- Two of these close round the fittings that split a spray hose to two nozzles, under a drone's nose or tail arm.
- Four per drone, 1,000 a year.
- Datum: the lower end of the drop tube, on its axis.
- Drop tube: 22 mm outside, 20 mm bore, with a screw from each side 12 mm above its end.
- Nozzle elbows: one 85 mm to each side. Each has a 13 mm round neck above an 18 mm collar, and must be held so that it can't turn or drop.
- Inside: a push-in tee on the axis, fed by a 6 mm hose down the drop tube, and a 4 mm hose to each elbow, bent no tighter than 15 mm radius. No liquid touches the branch itself.
- When the arm swings down to fold, the nozzles pass close to the ground: the collars' top faces may lie no lower than 84 mm.
- Farm chemicals outside, sunlight, knocks.

The fittings must be pushed together and leak-tested before they are enclosed, so the branch opens like a shell. Both halves are the same piece turned round: each has one ear that passes a screw and one that the other half's screw bites into. One mould then makes all 1,000.

Glass-filled nylon takes tapping screws and knocks. Walls are 2.5 mm, and 3.6 mm round the stem below the tube, with rounded inside corners.

The collars' top faces lie 78 mm below the tube's end, 6 mm above the limit. The arms of the Y slope down 40 mm, which leaves room for the hose's two bends.

Each half stops 0.15 mm short of the middle, so the screws squeeze the elbow necks before the halves meet. That grip keeps them from turning or dropping, and their collars can't pass upward.

A 19.8 mm spigot, 20 mm long, enters the drop tube. A thick pad inside it gives the stem screw something to bite.

The model, in build123d:

```python
"""Narrow branch half. The stem points up along +y, and the drop tube's lower end, the brief's datum, lies at y = 16."""

from build123d import *

UP = (0, 0, 1)
PY = (0, 1, 0)
MY = (0, -1, 0)
BOTH = (1, -1)
CUT = Mode.SUBTRACT
PILOT = 2.8  # for 3.5 mm tapping screws
HOLLOW, RIDGE = -1, 1
COVE, SEAT_COVE = 1.3, 1  # inside corners of mouldings: half a wall, and less where another piece seats close by
DROP_D = 22
DROP_WALL = 1
BRANCH = {"wide": ((102, 188), 34, 45), "narrow": ((85, 85), 40, 16)}  # spans to +x and -x, fall, stem; "wide" is for the drone's side arms and isn't used here; the narrow stem is 29 shorter, to clear the ground as the arm swings
BRANCH_WALL, BRANCH_SPIGOT, ELBOW_D, ELBOW_L, ELBOW_TOP = 2.5, 20, 18, 22, 13
STEM_D = DROP_D - 2 * DROP_WALL - 0.2  # the spigot in the drop tube
BAR_ROOT, BAR_TIP = (-11, 13), (-9, 11)  # underside and top of a branch, at the stem and at the elbow
BRANCH_PARTING = Plane.XY.offset(0.15)  # the halves stay a little apart, so that their screws squeeze the nozzles' elbows
EAR_D, EAR_INSET, EAR_H, STEM_SCREW, STEM_PAD, TAPPING_CLEAR = 9.5, 12.6, (3, 7.5), 12, 3.8, 3.7  # the screws of the halves


def outline(points, plane=Plane.XY, r=0):
    """A closed outline of straight lines, its corners rounded by r."""
    with BuildSketch(plane) as s:
        with BuildLine():
            Polyline(*points, close=True)
        make_face()
        if r:
            fillet(s.vertices(), r)
    return s.sketch


def inset(points, by):
    """An anticlockwise outline with every side moved inward."""
    moved = []
    for a, b, c in zip(points[-1:] + points[:-1], points, points[1:] + points[:1]):
        m, n = (Vector(p[1] - q[1], q[0] - p[0]).normalized() for p, q in ((a, b), (b, c)))
        moved.append(tuple(Vector(b) + (m + n) * (by / (1 + m.dot(n))))[:2])
    return moved


def sharp_edges(shape, sense=HOLLOW, least=25):
    """The inside corners or the ridges, where faces meet at more than so many degrees."""
    sides = {}
    for face in shape.faces():
        for edge in face.edges():
            sides.setdefault(edge, []).append(face.normal_at(edge @ 0.5))
    return ShapeList(e for e, n in sides.items() if n[0].get_angle(n[-1]) > least and sense * n[0].cross(n[-1]).dot(e % 0.5) > 0)


def rod(at, along, d, length):
    return Solid.make_cylinder(d / 2, length, Plane(at, z_dir=along))


def core_pin(at, along, d, length):
    """A moulded bore, rounded at its floor."""
    pin = rod(at, along, d, length)
    return pin.fillet(COVE, pin.edges().sort_by(Axis(at, along))[:1])


def cone(at, along, d0, d1, length):
    return Solid.make_cone(d0 / 2, d1 / 2, length, Plane(at, z_dir=along))


def branch_ears(size, hand=1):
    """The tops of a half's two ears: a screw passes the first, and the other half's screw bites in the second."""
    spans, fall, _ = BRANCH[size]
    return [(s * (span - EAR_INSET), BAR_ROOT[0] + (BAR_TIP[0] - fall - BAR_ROOT[0]) * (span - EAR_INSET) / (span + 3) - 3.9, h) for s, span, h in zip(BOTH, spans[::hand], EAR_H)]


def branch_body(size, hand=1, wall=0, past=0):
    """Half a Y over its parting at z = 0, the stem along y. With a wall: the passage in it, which runs past its three mouths."""
    spans, fall, stem = BRANCH[size]
    right, left = spans[::hand]
    low, high = (y - fall for y in BAR_TIP)
    bar = [(0, BAR_ROOT[0]), (right + 3, low), (right + 3, high), (0, BAR_ROOT[1]), (-left - 3, high), (-left - 3, low)]
    with BuildPart() as p:
        loft([outline(inset(bar, wall + by), Plane.XY.offset(z)) for by, z in ((0, 0), (0.3, 6 - wall), (2.3 - wall / 3, 8 - wall))], ruled=True)
        if wall:
            fillet(p.edges().group_by(Axis.Z)[-1], COVE)
            add(core_pin((0, -4, 0), PY, STEM_D - 2 * wall, stem + BRANCH_SPIGOT + 4 + past))
        else:
            add([rod((0, -7, 0), PY, DROP_D, stem + 7), rod((0, stem, 0), PY, STEM_D, BRANCH_SPIGOT)])
        add([(core_pin if wall else rod)((x, ELBOW_TOP - wall - fall, 0), MY, ELBOW_D - 2 * wall, ELBOW_L + ELBOW_TOP - wall + past) for x in (right, -left)])
        if wall:
            add(cone((0, stem + STEM_SCREW, STEM_PAD), UP, 7, 7.4, 6), mode=CUT)
            fillet([e for e in sharp_edges(p.part, RIDGE) if stem < e.center().Y < stem + BRANCH_SPIGOT - 1], SEAT_COVE)
        else:
            ears = branch_ears(size, hand)
            add([cone((x, y, 0), UP, EAR_D, EAR_D - 0.3, h) for x, y, h in ears])
            add([rod((x, y, 0), UP, d, 10) for (x, y, _), d in zip(ears, (TAPPING_CLEAR, PILOT))], mode=CUT)
            add(cone((0, stem + STEM_SCREW, STEM_PAD), UP, PILOT, PILOT + 0.2, 8), mode=CUT)
        split(bisect_by=BRANCH_PARTING)
        if not wall:
            fillet([e for e in sharp_edges(p.part) if abs(e.center().X) < DROP_D and BAR_ROOT[0] + 3 < e.center().Y < BAR_ROOT[1]], COVE)
    return p.part


size = "narrow"
hand = 1

with BuildPart() as p:
    add(branch_body(size, hand))
    add(branch_body(size, hand, BRANCH_WALL, 1), mode=CUT)

result = p.part
```
